A small plate is wanted for the tilt pivot of a drone's flight camera. Two M2 × 10 cap screws press it down on two spacers, and it squeezes a silicone lip evenly against the cage.

Take the front screw's axis as datum; the second screw is 8 mm behind it. The spacers are 4 mm outside and 7 mm long, and stand on the camera, whose threads need at least 1.5 mm of screw and accept no more than 2.5 mm. The silicone lip is 13 mm across, centred on the datum. It carries two pips of 2.2 mm, 4.2 mm above and below the line of the screws, which should hold the plate when the camera is out.

The plate swings with the camera, from 10° to 45° of tilt, in a recess that leaves a 14 mm circle round the datum and, at every tilt, a lane 5.8 mm wide to the rear screw. It must never touch the walls. It works outdoors. Left and right pivots together use 3,000 a year.

Screw length decides the thickness. After the 7 mm spacer, a 1.2 mm plate leaves 10 − 7 − 1.2 = 1.8 mm of thread in the camera, inside the allowed range.

The outline is a 13 mm disc that covers the whole lip, with a 4.8 mm wide tail to the rear screw. Both stay 0.5 mm from the recess. The tail keeps 1.3 mm of metal beside its 2.2 mm screw hole. Two 2 mm holes grip the pips by 0.2 mm.

It is a flat profile with no threads or bends, so it is laser-cut from 5052-H32 sheet, then tumbled and anodised for outdoor use. The shape is symmetrical about the line of the screws, so one pattern serves both sides of the camera.

CAD program (FreeCAD, mm):

```python
"""Clamp plate. Two screws draw it down on their spacers, and so squeeze the silicone lip against the cage."""

import FreeCAD as App
import Part
from FreeCAD import Vector

M2_CLEAR = 2.2
CAMERA_SCREW_PITCH = 8
CLAMP_D, CLAMP_TAIL_W, CLAMP_T = 13, 4.8, 1.2  # an M2 x 10 screw then goes 1.8 into the camera
PIP_D, PIP_GRIP, PIPS = 2.2, 0.2, [(0, 4.2), (0, -4.2)]  # the pips keep the plate on the silicone lip while no camera is fitted

disc = Part.makeCylinder(CLAMP_D / 2, CLAMP_T)

r = CLAMP_TAIL_W / 2
top = Vector(-CAMERA_SCREW_PITCH, r, 0)
bottom = Vector(-CAMERA_SCREW_PITCH, -r, 0)
tail_end = Part.Arc(top, Vector(-CAMERA_SCREW_PITCH - r, 0, 0), bottom).toShape()
tail_sides = Part.makePolygon([bottom, Vector(0, -r, 0), Vector(0, r, 0), top])
tail = Part.Face(Part.Wire([tail_end] + tail_sides.Edges)).extrude(Vector(0, 0, CLAMP_T))

plate = disc.fuse(tail).removeSplitter()

holes = [Part.makeCylinder(M2_CLEAR / 2, CLAMP_T + 2, Vector(x, 0, -1)) for x in (0, -CAMERA_SCREW_PITCH)]
holes += [Part.makeCylinder((PIP_D - PIP_GRIP) / 2, CLAMP_T + 2, Vector(x, y, -1)) for x, y in PIPS]
for hole in holes:
    plate = plate.cut(hole)

result = plate
Part.show(result)
```
